Two identical sides carry the duct of an indoor overhead 800 A busway; the left one is turned over about the duct's axis. Design the right one. Origin: duct axis, mid-length; x across, y along; mm.

- Length: y ±1434.
- Plates rest on it, inner faces at z ±42.5, edges at x 76.5; 37 rivets of 5 at x 68.5, pitch 75, the middle one at y 0.
- In a fault, two liners push outward at x 58, z ±35.5 to ±38, with 23.5 N/mm each.
- Joint plates 80 high lie outside it at x 59.8: M6 at y ±1379 and ±1419, z ±18. Earth braid: M6 at y 1309, z 0.
- Covers lie at z ±60, held by 4.2 tapping screws at x 81, y -1389 and 1426, z ±50.
- Plugs and hangers hook over edges at x 63. Top slots 7 x 28, x ±70, key the plugs: left at the five outlets (pitch 609.6, the middle one at y 0), right 178 further.
- Duct load: 1,440 N over 3048.
- 2,000 a year.

This side has to seat two plates, carry plugs and hangers, and stop the bars in a fault. It is 1.5 mm S355 strip, punched flat, roll-formed and painted. The web is masked under the earth braid and, at the other end, under the joint plate, and the shelves are masked under the plates, which take the plugs' earth, since the earth passes there metal on metal. The section is constant with six bends, which suits rolls; 2,000 x 2.87 m makes 5.7 km a year.

The fault sets the steel. Each liner pushes 5 mm from a shelf's middle, so the web sees 23.5 x 5 x 6 / 1.5² = 313 MPa. S355 yields at 355; S235 would yield at its surface.

A shelf carries each plate. Beyond it stands a rail, 16 high inside, whose 18 mm lip turns inward for the hooks. Bends of 3 mm inside radius end where the plates' edges begin.

Rivet slots in the shelves are 8 x 5.2, to take up errors of length. One lip has its key slots at the outlets, the other 178 further on. Turning the same part over then gives different left and right slots on top, so a plug fits one way round. Web holes of 8.7 take clinch nuts, because the duct's inside can't be reached.

The model, in FreeCAD:

```python
"""Side channel."""

import FreeCAD as App
import Part
from FreeCAD import Vector

SECTION = 3048  # from joint bolt to joint bolt
OUTLETS = 5
OUTLET_PITCH = SECTION / OUTLETS
OUTLET_YS = [(k - (OUTLETS - 1) / 2) * OUTLET_PITCH for k in range(OUTLETS)]  # from the section's middle
THIN = 1.5  # housing sheet
CLINCH_M6 = 8.7
PILOT_42 = 3.3
BAR_T = 6.35
BAR_H = 80
BAR_PITCH = 20
WAYS = [(k - 1.5) * BAR_PITCH for k in range(4)]  # the fourth way, for a neutral, stays empty
WRAP = 1  # glass and polyester tape, class B
LINER = 1.5  # glass-polyester between a bar's edge and the steel, class B
SPLICE_T = 3  # copper plates in the joint, two a phase
BARRIER_T = BAR_PITCH - BAR_T - 2 * SPLICE_T
BLOCK_T = 16
TIE_SCREW_YS, WEB_SCREW_Z = (105, 145), 18
BRAID_YS = (75, 215)
DUCT_W, DUCT_H = 162, 120
LIP = 18
ROLL_R = 3  # inside radius of the roll-formed side channels
PLATE_Z = BAR_H / 2 + WRAP + LINER  # inner face of top and bottom plate
WEB_X = WAYS[-1] + BAR_PITCH / 2 + BARRIER_T / 2 + BLOCK_T  # outer face of the side channels
HOUSING_SETBACK = 90
HOUSING_L = SECTION - 2 * HOUSING_SETBACK
SEAM_X, SEAM_PITCH, SEAM_RIVETS = 68.5, 75, 37  # a fault pulls each rivet with 1.8 kN toward the plate's edge, which bears 2.6
SEAM_HOLE = 5.2
SEAM_SLOT = 8
SEAM_YS = [(k - (SEAM_RIVETS - 1) / 2) * SEAM_PITCH for k in range(SEAM_RIVETS)]
LIP_X = 70
SLOT_W, SLOT_L, SLOT_SHIFT = 7, 28, 178  # slots in the lips that locate a plug one way round
CAP_SCREW_Y = 135
CAP_SLOT_Y = 98
CAP_SCREW_Z = 50  # in the middle of the rails' walls
SIDES = (-1, 1)


def rounded(corners, y):
    """A face square to the y axis, from its square corners (x, z, radius)."""
    points = [Vector(x, y, z) for x, z, r in corners]
    starts, ends, arcs = [], [], []
    for i, p in enumerate(points):
        r = corners[i][2]
        a = (points[i - 1] - p).normalize()
        b = (points[(i + 1) % len(points)] - p).normalize()
        starts.append(p + a * r)
        ends.append(p + b * r)
        middle = p + (a + b) * (r * (1 - 0.5 ** 0.5))
        arcs.append(Part.Arc(starts[-1], middle, ends[-1]).toShape() if r else None)
    edges = []
    for i in range(len(points)):
        edges.append(Part.LineSegment(ends[i - 1], starts[i]).toShape())
        if arcs[i]:
            edges.append(arcs[i])
    return Part.Face(Part.Wire(edges))


def drill(x, spots, diameter, depth):
    """Holes along the x axis at spots (y, z), reaching depth to both sides of x."""
    return [Part.makeCylinder(diameter / 2, 2 * depth, Vector(x - depth, y, z), Vector(1, 0, 0)) for y, z in spots]


def slot(z, spots, length, width, depth):
    """Slots along the y axis at spots (x, y), reaching depth to both sides of z."""
    r = width / 2
    h = length / 2 - r
    a, b, c, d = Vector(r, -h, 0), Vector(r, h, 0), Vector(-r, h, 0), Vector(-r, -h, 0)
    outline = Part.Wire([
        Part.LineSegment(a, b).toShape(),
        Part.Arc(b, Vector(0, h + r, 0), c).toShape(),
        Part.LineSegment(c, d).toShape(),
        Part.Arc(d, Vector(0, -h - r, 0), a).toShape(),
    ])
    tool = Part.Face(outline).extrude(Vector(0, 0, 2 * depth))
    return [tool.translated(Vector(x, y, z - depth)) for x, y in spots]


def above_and_below(half):
    """A symmetric line from its upper half."""
    return half + [(x, -z, r) for x, z, r in reversed(half)]


EDGE_X = (DUCT_W - THIN) / 2
EDGE_Z = (DUCT_H - THIN) / 2
OUTER_R = ROLL_R + THIN
RAIL_SIDE = above_and_below([
    (DUCT_W / 2 - LIP, DUCT_H / 2, 0),
    (DUCT_W / 2, DUCT_H / 2, OUTER_R),
    (DUCT_W / 2, PLATE_Z - THIN, OUTER_R),
    (WEB_X, PLATE_Z - THIN, ROLL_R),
])
PLATE_SIDE = above_and_below([
    (DUCT_W / 2 - LIP, DUCT_H / 2 - THIN, 0),
    (DUCT_W / 2 - THIN, DUCT_H / 2 - THIN, ROLL_R),
    (DUCT_W / 2 - THIN, PLATE_Z, ROLL_R),
    (WEB_X - THIN, PLATE_Z, OUTER_R),
])
TIE_SCREWS = [(y, s * WEB_SCREW_Z) for y in TIE_SCREW_YS for s in SIDES]
SLIP_SCREWS = [(-y, z) for y, z in TIE_SCREWS]
BRAID_ON_WEB = (-BRAID_YS[1], 0)
SECTION_WEB_NUTS = [(y - SECTION / 2, z) for y, z in TIE_SCREWS] + [(y + SECTION / 2, z) for y, z in (*SLIP_SCREWS, BRAID_ON_WEB)]
SECTION_CAP_YS = [CAP_SCREW_Y - SECTION / 2, SECTION / 2 - CAP_SLOT_Y]
LIP_SLOTS = {-1: OUTLET_YS, 1: [y + SLOT_SHIFT for y in OUTLET_YS]}  # lower and upper lip; the left channel lies upside down

# A web, a shelf for each plate, and beyond it a lipped rail for hangers and plugs to hook on.
side = rounded(RAIL_SIDE + PLATE_SIDE[::-1], -HOUSING_L / 2).extrude(Vector(0, HOUSING_L, 0))

holes = slot(0, [(SEAM_X, y) for y in SEAM_YS], SEAM_SLOT, SEAM_HOLE, PLATE_Z)
holes += drill(WEB_X, SECTION_WEB_NUTS, CLINCH_M6, THIN)
holes += drill(EDGE_X, [(y, s * CAP_SCREW_Z) for y in SECTION_CAP_YS for s in SIDES], PILOT_42, THIN)
for s in SIDES:
    holes += slot(s * EDGE_Z, [(LIP_X, y) for y in LIP_SLOTS[s]], SLOT_L, SLOT_W, THIN)

result = side.cut(holes)
Part.show(result)
```
